At the top of a mast, a 30 mm protective sleeve with an 8 mm laser fibre inside passes over from one side to the other. The fibre may lie anywhere in the sleeve, even right against its support, and must never bend below 160 mm radius. The support rests centrally on the rim of a 20 mm steel tube, and two thin steel cheeks along its edges keep the sleeve on it. The sleeve arrives and leaves steeply, about 15° from upright, and weighs 0.6 kg per metre, with some 1.4 m hanging free. The volume is 200 a year, indoors.

The fibre's radius decides the curve. If the fibre lies right on a 1.5 mm strip, its centre is 1.5 + 4 mm outside the strip's inner face. An inner radius of 155 mm therefore gives 160.5 mm.

A sleeve that leaves 15° from upright on both sides has turned through 150°, so the arc is 150° long. The strip is 36 mm wide, which leaves a 30 mm sleeve 3 mm on each side between the cheeks.

The hanging sleeve weighs only about 1.4 x 0.6 x 9.81 = 8 N, so thin sheet is enough. I cut a flat strip of DC01, 408 x 36 mm, by laser and roll it to the radius. It is welded to the tube and cheeks, then powder coated.

The model, in CadQuery:

```python
"""Arch floor."""

from math import cos, radians, sin
import cadquery as cq

SKIN = 1.5
ARCH_R = 155
ARCH_W = 36
ARCH_ANGLE = 150


def arch_sector(deep):
    x, y = sin(radians(ARCH_ANGLE / 2)), cos(radians(ARCH_ANGLE / 2))
    outer = ARCH_R + deep
    return (
        cq.Workplane("XY")
        .moveTo(-ARCH_R * x, ARCH_R * y)
        .threePointArc((0, ARCH_R), (ARCH_R * x, ARCH_R * y))
        .lineTo(outer * x, outer * y)
        .threePointArc((0, outer), (-outer * x, outer * y))
        .close()
    )


def make_arch_floor():
    return arch_sector(SKIN).extrude(ARCH_W / 2, both=True)


result = make_arch_floor()
```
